When the lid of a laser cutter is shut, its two side skirts come down on rubber pads. Your part holds one pad on the side wall of the work bay; there are two per machine, 800 a year.

Take the wall's face and the cabinet's roof as datum. The skirt is 2 mm thick, stands 2 mm off the wall, and ends 30 mm below the roof. The pad is 10 mm in diameter and 3 mm thick. The contact lies 200 mm behind the cabinet's front. Along the wall, a switch ends at 154 mm and a gas strut begins at 232 mm.

Normally the struts carry most of the lid. If they lose their gas, its 5.5 kg, centred 0.33 m from the hinge, rest on two pads 0.30 m from it: 5.5 x 9.81 x 0.33 / 0.30 / 2 = 30 N each. Hands and workpieces pass close by.

All this needs is a small ledge, so I choose a flat tab of 3 mm S235, laser-cut and welded to the wall by its straight edge. It has no bend or hole, since the pad is glued on. The weld runs along the underside and up the two ends, never along the top, where a bead would lift the pad. The powder coat goes on after welding.

The tab reaches 13 mm from the wall. The 10 mm pad sits 0.5 mm off the wall, under the skirt, and 2.5 mm of steel remains beyond it. The upper face is 33 mm below the roof, which is the skirt's edge less the pad.

Strength doesn't decide the thickness. With 30 N at 3 mm from the wall, a root 20 mm wide sees 30 x 3 / (20 x 3² / 6) = 3 MPa. The 20 mm length spreads the load along the thin wall and stays well clear of switch and strut. The two free corners have a 3 mm radius, because hands pass them.

The model, in OpenSCAD:

```openscad
// Lid rest. x = 0 is the wall's face, y = 0 the tab's middle, 200 mm behind the cabinet's front,
// and z = 0 its upper face, 33 mm below the roof.

$fn = 96;

LUG = 3;
length = 13;
width = 20;
corner = 3;

module outline() {
    hull() {
        translate([0, -width / 2])
            square([length - corner, width]);
        for (y = [-1, 1])
            translate([length - corner, y * (width / 2 - corner)])
                circle(corner);
    }
}

translate([0, 0, -LUG])
    linear_extrude(LUG)
        outline();
```
